A loose lid for the working opening of a hot or cold bath, lifted off by hand. Datum: the lid's middle, on the deck's top; y rearward, mm.

- Deck opening: 146.8 wide, from y −60.4 to 68.5
- Behind the opening, a flat bar of the deck is free only as far as y 75.5. There a frame 2.7 high begins.
- Foam seal, glued under the lid: 10 thick, 168 × 133.2 outside, in strips about 12 wide. Its rear strip hangs over the bath.
- Handle on top: two screws of 2.9, at x ±58
- Only the lid's own weight holds it down; with seal and handle about 2.4 N.
- Fluid at −10 to 100 °C, water or glycol, with steam and condensate below
- Condensate should run back into the bath.
- Yearly number: 2,000

At the front and sides the deck has room for a foam seal. Behind the opening only 7 mm is free, too little for a 12 mm strip, so the lid closes that side with a metal lip instead.

The lid is 172 × 135 mm, cut from 0.91 mm 304, which steam and glycol don't attack. It reaches past the opening by 12.6 mm at the sides and 7.1 mm at the front. About 30,000 mm² of sheet weighs 30,000 × 0.91 × 0.0079 = 216 g, light enough for one hand.

Its front and side edges are bent down to 10 mm. They stiffen the thin sheet and hide the seal, and end 0.9 mm above the deck, so the foam touches first.

At the rear the edge turns outward, level with the seal's face, as a lip 160 mm wide and 7 mm long. It laps the bar by 6 mm and stops 1 mm short of the frame. Condensate on the underside meets the seal's rear strip before it gets there, and drips into the bath.

The handle's holes are 3.4 mm.

The model, in build123d:

```python
"""Lid, drawn upside down: z = 0 is its top face, 10.91 above the deck; z points down and y to the front."""

import math
from build123d import *

SIDES = (1, -1)
THIN = 0.91
CLEAR = {3: 3.4, 3.5: 3.8, 4: 4.5, 6: 6.6}
PLAY = 0.2
LID_W = 172
LID_L = 135
LID_H = 10
LID_SEAL = 10
LID_LIP_W = 160
LID_LIP_L = 7
HANDLE_SCREW_X = 58
HANDLE_SCREWS = [(s * HANDLE_SCREW_X, 0) for s in SIDES]


def block(xs, ys, zs, mode=Mode.ADD):
    """A box between the given faces, in the part being built."""
    with Locations(tuple(sum(v) / 2 for v in (xs, ys, zs))):
        Box(*(abs(v[1] - v[0]) for v in (xs, ys, zs)), mode=mode)


def pins(points, d, z0, z1, plane=Plane.XY, mode=Mode.ADD):
    """Cylinders at points of a plane, from z0 to z1 along its normal."""
    with Locations(*[plane.location * Pos(*p, (z0 + z1) / 2) for p in points]):
        Cylinder(d / 2, abs(z1 - z0), mode=mode)


def holes(points, d, z0, z1, plane=Plane.XY):
    pins(points, d, z0, z1, plane, Mode.SUBTRACT)


def rounded(points, radii):
    """The edges of a line through points, with a radius at each corner."""
    points = [Vector(*p) for p in points]
    radii = radii if isinstance(radii, list) else [radii] * len(points)
    edges, last = [], points[0]
    for before, corner, after, r in zip(points, points[1:], points[2:], radii):
        u, v = (before - corner).normalized(), (after - corner).normalized()
        half = math.radians(u.get_angle(v)) / 2
        start, end = corner + u * r / math.tan(half), corner + v * r / math.tan(half)
        if (start - last).length > 1e-6:
            edges.append(Edge.make_line(last, start))
        edges.append(Edge.make_three_point_arc(start, corner + (u + v).normalized() * (r / math.sin(half) - r), end))
        last = end
    return [*edges, Edge.make_line(last, points[-1])]


def folded(points, t, plane, inside=None):
    """The section of a bent sheet whose metal lies left of the line; bends have an inside radius of t unless given."""
    points = [Vector(*p) for p in points]
    ways = [(b - a).normalized() for a, b in zip(points, points[1:])]
    left = [Vector(-w.Y, w.X) for w in (ways[0], *ways, ways[-1])]
    other = [p + (a + b) * (t / (1 + a.dot(b))) for p, a, b in zip(points, left, left[1:])]
    inside = inside or [t] * (len(points) - 2)
    outer = [a.cross(b).Z > 0 for a, b in zip(ways, ways[1:])]
    edges = rounded(points, [r + t * o for r, o in zip(inside, outer)]) + rounded(other, [r + t * (not o) for r, o in zip(inside, outer)])
    return plane * Face(Wire([*edges, Edge.make_line(points[0], other[0]), Edge.make_line(points[-1], other[-1])]))


def pan(w, l, h, t):
    """A sheet on z = 0 with four edges bent up, closed corners and corner reliefs."""
    x, y, relief = w / 2, l / 2, 2.5 * t
    with BuildPart() as tray:
        extrude(folded([(-x, h), (-x, 0), (x, 0), (x, h)], t, Plane.XZ), y - relief, both=True)
        extrude(folded([(-y, h), (-y, 0), (y, 0), (y, h)], t, Plane.YZ), x - relief, both=True)
        for s in SIDES:
            block((-x, x), (s * y, s * (y - t)), (relief, h))
            block((s * x, s * (x - t)), (t + PLAY - y, y - t - PLAY), (relief, h))
    return tray.part


rear, step = THIN - LID_L / 2, LID_SEAL + THIN
knee = step - 2.5 * THIN
lip = [(rear, knee), (rear, step), (-LID_L / 2 - LID_LIP_L, step)]
with BuildPart() as lid:
    add(pan(LID_W, LID_L, LID_H, THIN))
    block((-LID_W / 2, LID_W / 2), (-LID_L / 2, rear), (knee, LID_H), Mode.SUBTRACT)
    extrude(folded(lip, THIN, Plane.YZ), LID_LIP_W / 2, both=True)  # the rear edge turns out, level with the seal's face
    holes(HANDLE_SCREWS, CLEAR[3], 0, THIN)

result = lid.part
```
